When no chuck is fitted, the threaded nose of a collet indexer's spindle is open to chips and knocks. This ring covers it. The operator takes it off and puts it on by hand, often with oily fingers.

Measured forwards from the spindle's flange face:

- flange 72 mm across; the ring may rest on it but not stand out past its rim;
- plain register, 57.15 mm across, from 0 to 4;
- thread 2 1/4-8 (57.15 × 3.175), from 10.5 to 31;
- the spindle ends at 31, and the collet's mouth there must stay free.

It turns with the spindle, by hand only, and carries no load from the cut. Coolant is always present. Yearly need: 1,000.

The ring is a plain turned part in C45, blackened. It seats on the flange and is 29.5 mm long, so it covers all of the thread but the first 1.5 mm of its lead-in, and leaves the collet's mouth free.

Only the front 19 mm is threaded, six turns of the coarse pitch. Behind that the bore opens to 57.5 mm, which clears the register by 0.35 and gives the threading tool room to run out.

The outside is 68 mm, inside the flange's rim. A groove 3.5 wide and 1.5 deep divides it into two bands for knurling, so oily fingers find a hold. Under the groove there is still 3.9 mm of wall.

The front edge has a 2.5 mm bevel, and the mouths of the bore and the groove's edges are broken 0.4, as hands meet them each time a chuck is changed.

CAD program (OpenSCAD, mm):

```openscad
// Nose ring. Stations run backwards along the spindle's axis, as z:
// the flange's face is at z = -31, and the ring reaches forwards from it, toward -z.

$fn = 180;

EDGE_BREAK = 0.4;  // on cut edges that a hand meets
FLANGE_FRONT = -31;
NOSE_D = 57.15;
NOSE_THREAD_END = -41.5;
NOSE_RING_D = 68;
NOSE_RING_FRONT = -60.5;
NOSE_RING_BEVEL = 2.5;
GRIP_GROOVE = -46;
GRIP_GROOVE_W = 3.5;

groove_d = NOSE_RING_D - 3;
groove_end = GRIP_GROOVE + GRIP_GROOVE_W;
mouth_d = NOSE_D + 0.35;

// A turned piece, from the (diameter, station) corners of its half section.
module turned(corners) {
    rotate_extrude()
        polygon([for (c = corners) [c[0] / 2, c[1]]]);
}

turned([
    // front face, with the bore's edge broken
    [NOSE_D, NOSE_RING_FRONT + EDGE_BREAK],
    [NOSE_D + 2 * EDGE_BREAK, NOSE_RING_FRONT],
    [NOSE_RING_D - 2 * NOSE_RING_BEVEL, NOSE_RING_FRONT],
    [NOSE_RING_D, NOSE_RING_FRONT + NOSE_RING_BEVEL],
    // grip groove, with both rims broken
    [NOSE_RING_D, GRIP_GROOVE - EDGE_BREAK],
    [NOSE_RING_D - 2 * EDGE_BREAK, GRIP_GROOVE],
    [groove_d, GRIP_GROOVE],
    [groove_d, groove_end],
    [NOSE_RING_D - 2 * EDGE_BREAK, groove_end],
    [NOSE_RING_D, groove_end + EDGE_BREAK],
    // flange end, with the mouth's edge broken
    [NOSE_RING_D, FLANGE_FRONT - 1],
    [NOSE_RING_D - 2, FLANGE_FRONT],
    [mouth_d + 2 * EDGE_BREAK, FLANGE_FRONT],
    [mouth_d, FLANGE_FRONT - EDGE_BREAK],
    [mouth_d, NOSE_THREAD_END],
    [NOSE_D, NOSE_THREAD_END]
]);
```
